- Joins the upper eye of a gas spring to the crank of a lift that raises a person.
- Datum: the lift's middle plane, which the pin crosses at right angles.
- Crank: two steel plates, each 3 mm thick, with outer faces 36 mm apart and reamed 12 mm holes.
- Between them sits the spring's eye, 29 mm wide, with a 12.1 mm bore.
- The spring pushes with up to 3,250 N, always in the same sense. The eye turns about 33 degrees on the pin at each transfer, unlubricated.
- As the lift moves, the pin passes between two knee supports that stand 26 mm from the middle plane on each side.
- It must come out for a change of spring, with access from both sides.
- 30 a year.

Shear is no issue: 1,625 N on each side over 112 mm² is 15 N/mm². Wear decides, since the eye turns dry under load. So the pin is turned from 42CrMo4, hardened and ground to 11.96 mm, which slides into the 12 mm holes by hand.

One end has a head, 16 mm across and only 2.5 mm high. The other has a 9 mm groove for a snap-on retaining clip, so the pin comes out without a thread or a press. The grip is 36.6 mm, 0.6 more than the crank's width, so that the clip goes on freely.

The pin reaches 20.5 mm from the middle plane at its head and 22.3 mm at its tail. Both pass the knee supports at 26 mm. A full M12 nut, 10.8 mm high, would reach 28.8 mm and hit them.

The part in build123d (millimetres):

```python
"""Upper spring pin."""

from build123d import *

LEAD_IN = 0.5
PIN_PLAY = 0.6
LINK_W = 30
CRANK_T = 3
SPRING_PIN = 12


def half_section(points):
    """The outline (radius, z) of a round piece."""
    with BuildSketch(Plane.XZ) as section:
        Polygon(*points, align=None)
    return section.sketch


UPPER_PIN_SIZES = (SPRING_PIN - 0.04, LINK_W + 2 * CRANK_T + PIN_PLAY, 16, 2.5, 9, 1.15, 2.5)  # DIN 6799 9


def headed_pin(d, grip, head, height, groove, width, tail):
    """The head bears on z = 0 and the shank points down."""
    end = -grip - width - tail
    return [(0, height), (head / 2 - LEAD_IN, height), (head / 2, height - LEAD_IN), (head / 2, 0), (d / 2, 0), (d / 2, -grip), (groove / 2, -grip),
            (groove / 2, -grip - width), (d / 2, -grip - width), (d / 2, end + LEAD_IN), (d / 2 - LEAD_IN, end), (0, end)]


sizes = UPPER_PIN_SIZES

with BuildPart() as part:
    revolve(half_section(headed_pin(*sizes)), Axis.Z)

result = part.part
```
